An oven door of about 7 kg swings on two upright pins. Design the bracket that holds each pin's bush on the front panel. One design serves top and bottom, the same way up: 800 a year.

Datum: pin axis and the bracket's top level.

- Bush: 12 mm barrel, 6 mm long, pressed in; its 16 mm flange sits above in the lower bracket, below in the upper.
- Panel: 28 mm behind the axis, with M6 nuts 3 mm outboard of it, 27 and 49 mm down. Door height must adjust by 1.5 mm either way.
- Stop: a 10 mm bolt head on the door circles the axis at 25 mm, passing within 5 mm below top level. It starts inboard and must be stopped after 100° of forward swing, with up to 480 N.
- Room: 20 mm outboard. From 25 mm down, at most 8 mm inboard, where the door's glass passes.

The lower bracket carries the door's weight. Indoor air, warm.

The bracket is an L of 5 mm S235: a level plate for the bush and a foot hanging down the panel. Laser and brake suit 800 a year, and zinc protects it. The bush's seat is cut small and reamed to 12 mm after bending, since a press fit needs a truer hole than the laser leaves.

The weight is easy: 70 N × 25.5 mm on the foot at its upper slot, where 19.4 x 5 mm is left, gives 22 MPa.

The stop is part of the plate. A horn reaches forward on the outboard side, its edge 9.34 mm from the pin axis. At 100° the bolt's centre stands 4.34 mm outboard, so its 5 mm radius just meets the horn. There, 480 N acts 6 mm from the horn's root, 9.2 mm deep: 42 MPa.

The foot's slots are 9.6 mm tall and 6.6 mm wide, for the height setting. Below 22 mm the foot is cut back to 7.5 mm inboard, so the glass clears it.

The model, in CadQuery:

```python
"""Hinge bracket."""

from math import radians, sin
import cadquery as cq

PANEL_T = 3
RIM_X = 36
RIM_T = 11
SHELL_X = RIM_X + RIM_T
SPACER_H = 3
PANEL_X = SHELL_X - SPACER_H - PANEL_T
PIVOT_X = 13
HINGE_T = 5
SWING = 100
LEAF_BOLTS = (25, 55)
FOOT_BOLTS = (27, 49)
BUSH_D = 12

BRACKET_HOLES = [(3, -z) for z in FOOT_BOLTS]

HORN = round(LEAF_BOLTS[0] * sin(radians(SWING - 90)) + 5, 2)  # the inner leaf bolt's head stops on the bracket's horn

x = PANEL_X - PIVOT_X
foot = -FOOT_BOLTS[1] - 12

# Sheet bent at an inner radius of HINGE_T
bracket = (
    cq.Workplane("XZ", origin=(0, 3, 0))
    .moveTo(-14, 0)
    .lineTo(x - 2 * HINGE_T, 0)
    .tangentArcPoint((x, -2 * HINGE_T), relative=False)
    .lineTo(x, foot)
    .lineTo(x - HINGE_T, foot)
    .lineTo(x - HINGE_T, -2 * HINGE_T)
    .tangentArcPoint((x - 2 * HINGE_T, -HINGE_T), relative=False)
    .lineTo(-14, -HINGE_T)
    .close()
    .extrude(31 / 2, both=True)
)

horn = (
    cq.Workplane("XY")
    .polyline([(-14, 0), (-14, 18.5), (-30, 18.5), (-30, HORN), (-18.5, HORN)])
    .close()
    .extrude(-HINGE_T)
)
bracket = bracket.union(horn).edges("|Z").filter(lambda e: e.Center().x < 0).fillet(2.5)

# room for the door's glass
clip = (
    cq.Workplane("XY", origin=(x - HINGE_T / 2, -12.5, -22))
    .rect(HINGE_T, 10)
    .extrude(-FOOT_BOLTS[1])
)
seat = cq.Workplane("XY").circle(BUSH_D / 2).extrude(-HINGE_T)

# the slots set the door's height
slots = (
    cq.Workplane("YZ", origin=(x, 0, 0))
    .pushPoints(BRACKET_HOLES)
    .slot2D(9.6, 6.6, 90)
    .extrude(-HINGE_T)
)

result = bracket.cut(clip).cut(seat).cut(slots)
```
